A servo reads its position from a potentiometer under the output gear. This link turns the sensor with the gear.

- Gear side: a round-ended slot in hardened steel, 5.6 x 3.2 and 1.8 deep, open downward.
- Sensor side: a 3 mm brass shaft ending in a flat tab 1.2 thick and 1.8 long. The tab's shoulder lies 0.5 below the slot's mouth.
- No axial force may reach the sensor, though the gear floats by 0.2.
- Angular slack as small as possible; the torque is only the sensor's friction.
- The gear is lowered onto the tab blind, by hand.
- 20,000 a year.

The torque is tiny, so fit matters more than strength. Acetal slides well on brass and gives enough to be pressed into steel. It is injection moulded, with a blade in the tool for the tab's slot.

The outside is 5.64 x 3.2: 0.04 longer than the gear's slot, so that its round ends press and it stays put without glue, and size on size across the flats. It is 1.8 high, flush with the mouth, and a 0.2 chamfer on top starts it.

The passage goes right through, 3.2 x 1.22. The tab enters 1.3 mm and keeps 0.5 free at its tip and at its shoulder, more than the gear's float. Across its thickness it has 0.02 of play as moulded. A press of 0.04 across the flats too would take all of that and more: the walls beside the passage pass nearly all of it inward, and the passage would close to about 1.18 on a tab of 1.2. The tab would jam and carry axial force to the sensor. With only the round ends pressed, the walls are squeezed lengthwise and thicken by some 0.003 each, so most of the 0.02 remains. That still allows up to 0.4 degrees each way, the price of a tab that slides. A 0.3 chamfer at the mouth guides it in.

CAD program (OpenSCAD, mm):

```openscad
// Coupler.

$fn = 96;

FIT = 0.2;  // the passage is this much longer than the shaft is thick
PLASTIC_PRESS = 0.04;  // the outside is this much longer than the gear's slot; a press across the flats would close the passage on the tab
BREAK = 0.1;  // half the chamfer on top
LEAD_IN = 0.3;
// the slot for the coupler
KEY_L = 5.6;
KEY_W = 3.2;
KEY_H = 1.8;
TAB_PLAY = 0.02;
POT_SHAFT = 3;
POT_TAB = 1.2;

eps = 0.01;

module body() {
    x = (KEY_L + PLASTIC_PRESS - KEY_W) / 2;
    hull()
        for (side = [-1, 1])
            translate([side * x, 0, 0]) {
                cylinder(d = KEY_W, h = KEY_H - 2 * BREAK);
                cylinder(d = KEY_W - 4 * BREAK, h = KEY_H);
            }
}

module passage() {
    size = [POT_SHAFT + FIT, POT_TAB + TAB_PLAY];
    translate([-size.x / 2, -size.y / 2, -eps])
        cube([size.x, size.y, KEY_H + 2 * eps]);

    // 45 degree lead-in at the bottom
    wide = [for (s = size) s + 2 * (LEAD_IN + eps)];
    narrow = [for (s = size) s - 2 * eps];
    translate([0, 0, -eps])
        linear_extrude(height = LEAD_IN + 2 * eps,
                       scale = [narrow.x / wide.x, narrow.y / wide.y])
            square(wide, center = true);
}

difference() {
    body();
    passage();
}
```
